In a sub-micro servo's gear train this compound gear turns on a fixed 0.8 mm steel pin and rests on a boss at z = 0. Its driver is an 11-tooth nylon pinion (module 0.15, 20°, shift +0.4) on 4.125 mm centres, toothed from z = 0 to 1.0 with a larger wheel directly above; the ratio is 4 : 1. It drives a 32-tooth glass-filled nylon wheel (module 0.2, 20°, shift −0.35) at 2.91 : 1 on 4.3 mm centres on the other side, between z = 0.9 and 1.7, and another gear on the same pin stands on its top at z = 1.75. Stall torque is 6.8 mN·m, in grease, and 200,000 are needed a year.

The ratios fix 44 teeth on the wheel and 11 on the pinion. The wheel is 0.7 mm thick, which keeps it 0.3 mm under the driver's own wheel and 0.2 mm under the wheel that this gear drives.

The pinion's root is the critical place. At stall it carries 6.8 / 1.1 = 6.2 N, and 6.2 / (0.8 × 0.2 × 0.74) = 52 MPa. Moist nylon yields at about 45 MPa, so I use acetal, which yields at 65 and also runs well against nylon on both sides. A positive shift of 0.35 thickens the pinion's teeth where they need it.

The 0.83 mm bore runs free on the pin, with a 0.3 mm lead-in underneath where the gear meets the pin. The part is moulded in a three-plate mould, gated on the wheel's underside in a shallow well so that the stub stays below the face.

The model, in CadQuery:

```python
"""Second gear."""

from math import acos, cos, degrees, pi, radians, sin, tan
import cadquery as cq


class Stage:
    def __init__(self, module, pressure_angle, pinion_teeth, wheel_teeth, pinion_shift, wheel_shift):
        self.module = module
        self.pressure_angle = pressure_angle
        self.pinion_teeth = pinion_teeth
        self.wheel_teeth = wheel_teeth
        self.pinion_shift = pinion_shift
        self.wheel_shift = wheel_shift


UPPER_SEAM = 12.9
WELL_DEPTH = 0.9
RUN_PLAY = 0.03
LEAD_IN = 0.3
TO_SECOND = Stage(0.15, 20, 11, 44, 0.4, -0.4)
TO_THIRD = Stage(0.2, 20, 11, 32, 0.35, -0.35)
BACKLASH, ROOT_CLEARANCE = 0.025, 0.04
ROOT_ROUND = 0.4  # in modules
SECOND_FACE = 0.7
THIRD_FACE = 0.8
WHEEL_GAP = 0.2
THRUST_H = 0.2
THRUST_HUB_H = 0.15  # the fourth gear stands with this on the second
DECK_Z = UPPER_SEAM - WELL_DEPTH
SECOND_Z = DECK_Z + THRUST_H
THIRD_Z = SECOND_Z + SECOND_FACE + WHEEL_GAP
FOURTH_Z = THIRD_Z + THIRD_FACE + WHEEL_GAP
MAIN_PIN_D = 0.8
GATE_WELL_D, GATE_WELL_DEPTH = 0.9, 0.2  # the torn gate's stub stays under the wheel's face
GATE_R = 2.0
GATE_ANGLE = 72  # shared with the train's glass-filled gears, where it lays the knit line along the middle of a tooth of their 10-tooth pinions; this gear is unfilled acetal


def polar(radius, angle):
    return radius * cos(radians(angle)), radius * sin(radians(angle))


def involute(stage, teeth, shift, turn):
    """The outline of a spur gear with rounded roots; a tooth points in the direction of turn."""
    module, pressure = stage.module, radians(stage.pressure_angle)
    pitch_r = module * teeth / 2
    base_r = pitch_r * cos(pressure)
    root_r, tip_r = pitch_r + module * (shift - 1) - ROOT_CLEARANCE, pitch_r + module * (shift + 1)
    foot_r = max(base_r, root_r + module * ROOT_ROUND)
    half_at_base = (pi / 2 + 2 * shift * tan(pressure) - BACKLASH / 2 / module) / teeth + tan(pressure) - pressure
    flank = [(r, degrees(half_at_base - tan(acos(base_r / r)) + acos(base_r / r))) for r in (foot_r, (foot_r + tip_r) / 2, tip_r)]
    (_, foot), (mid_r, mid), (_, tip) = flank
    step = 360 / teeth
    outline = cq.Workplane("XY").moveTo(*polar(foot_r, turn - foot))
    for middle in (turn + k * step for k in range(teeth)):
        outline = (
            outline
            .threePointArc(polar(mid_r, middle - mid), polar(tip_r, middle - tip))
            .threePointArc(polar(tip_r, middle), polar(tip_r, middle + tip))
            .threePointArc(polar(mid_r, middle + mid), polar(foot_r, middle + foot))
            .threePointArc(polar(root_r, middle + step / 2), polar(foot_r, middle + step - foot))
        )
    return outline.close()


def pinion_outline(stage):
    """A tooth points along +x."""
    return involute(stage, stage.pinion_teeth, stage.pinion_shift, 0)


def wheel_outline(stage, gap=180):
    """A gap points in the direction of the driving pinion."""
    return involute(stage, stage.wheel_teeth, stage.wheel_shift, gap + 180 / stage.wheel_teeth)


def gate_well(gate_r):
    """The dimple round a wheel's pin gate."""
    well = cq.Solid.makeCone(GATE_WELL_D / 2, GATE_WELL_D / 2 - GATE_WELL_DEPTH / 2, GATE_WELL_DEPTH)
    return cq.Workplane(obj=well).translate((*polar(gate_r, GATE_ANGLE), 0))


wheel = wheel_outline(TO_SECOND)
face = SECOND_FACE
pinion = pinion_outline(TO_THIRD)
height = FOURTH_Z - THRUST_HUB_H - SECOND_Z
shaft_d = MAIN_PIN_D
gate_r = GATE_R

bore_d = shaft_d + RUN_PLAY
gear = (
    wheel.extrude(face)
    .union(pinion.extrude(height))
    .faces("<Z")
    .workplane(origin=(0, 0, 0))
    .cskHole(bore_d, bore_d + 2 * LEAD_IN, 90)
    .cut(gate_well(gate_r))
)

result = gear
```
